Four of these planet gears carry the output stage of a 130 N m tightening spindle, so 3,200 are needed a year. Each runs between a 22-tooth sun, shifted +0.1, and a fixed 66-tooth ring, whose tooth spaces are cut to a shift of −0.1, all at module 0.6 and 25 degrees pressure angle, with its axis 13.2 mm from the spindle's. It turns on a hardened 5 mm pin through two needle cages, each 8 mm outside and 10 mm long. The thrust washers at its ends stand 20.2 mm apart. At peak torque each mesh carries 1,230 N, and the pin 2,460 N, at a crawl. In run-down the gear turns at 1,720 rpm on its pin, in grease.

The ring and sun leave room for (66 − 22) / 2 = 22 teeth. A shift of −0.1 matches the sun's +0.1 and the ring's spaces, and keeps the centre distance at 13.2 mm in both meshes.

Tooth contact sets the material: about 1,230 MPa at the flanks before load factors, by estimate. That calls for a hard skin over a tough core, so the gear is hobbed from 16MnCr5 and case-hardened. The same hard skin lets the bore serve as the needles' raceway. It is ground to 8.01 mm, which gives the needles their running play and saves a separate ring.

The outside is 14.28 mm and the tooth roots lie at 11.58 mm, so 1.8 mm of metal remains over the bore, three times the module. The face is 20 mm wide, the full length of both cages, and leaves 0.2 mm of end play. Each tooth is thinned by 0.02 mm for backlash, and the ends are chamfered 0.3 mm.

The part in CadQuery (millimetres):

```python
"""Second planet."""

from math import acos, cos, pi, radians, sin, tan
import cadquery as cq

BREAK = 0.3  # broken edge
MODULE, PRESSURE_ANGLE, SHIFT, BACKLASH = 0.6, 25, 0.1, 0.02  # backlash: off each tooth
RING = 66
SECOND_SUN = 22
SECOND_FACE = 20
SECOND_PLANET = (RING - SECOND_SUN) // 2
SECOND_PLANET_D = MODULE * (SECOND_PLANET + 2 - 2 * SHIFT)
SECOND_CAGE = (8, 10)
RACE_PLAY = 0.01


def polar(r, turn):
    return (r * cos(radians(turn)), r * sin(radians(turn)))


def tooth_points(teeth, shift, thinner, root_d, tip_d, steps=2):
    """One flank of an involute tooth as (radius, degrees from the tooth's middle), from root to tip."""
    pressure = radians(PRESSURE_ANGLE)
    base = MODULE * teeth / 2 * cos(pressure)
    start = max(base, root_d / 2)
    radii = [root_d / 2] * (start > root_d / 2) + [start + (tip_d / 2 - start) * k / steps for k in range(steps + 1)]
    half = (pi / 2 + 2 * shift * tan(pressure) - thinner / MODULE) / teeth + tan(pressure) - pressure
    return [(r, (half - tan(acos(min(1, base / r))) + acos(min(1, base / r))) * 180 / pi) for r in radii]


def toothed(teeth, *form):
    """The closed outline of a gear, with a tooth on +x."""
    flank, pitch = tooth_points(teeth, *form), 360 / teeth
    root_r, root_turn = flank[0]
    tip_r = flank[-1][0]
    gear = cq.Workplane("XY").moveTo(*polar(root_r, -root_turn))
    for k in range(teeth):
        up, down = ([polar(r, k * pitch + side * a) for r, a in flank] for side in (-1, 1))
        gear = (
            gear.lineTo(*up[1])
            .threePointArc(up[2], up[3])
            .threePointArc(polar(tip_r, k * pitch), down[3])
            .threePointArc(down[2], down[1])
            .lineTo(*down[0])
            .threePointArc(polar(root_r, (k + 0.5) * pitch), polar(root_r, (k + 1) * pitch - root_turn))
        )
    return gear.close()


SECOND_RACE_D = SECOND_CAGE[0] + RACE_PLAY
root_d = SECOND_PLANET_D - 4.5 * MODULE

blank = (
    cq.Workplane("XY")
    .circle(SECOND_PLANET_D / 2)
    .circle(SECOND_RACE_D / 2)
    .extrude(SECOND_FACE)
    .faces("|Z")
    .edges()
    .chamfer(BREAK)
)
teeth = toothed(SECOND_PLANET, -SHIFT, BACKLASH, root_d, SECOND_PLANET_D + 0.1).extrude(SECOND_FACE)

result = blank.intersect(teeth)
```
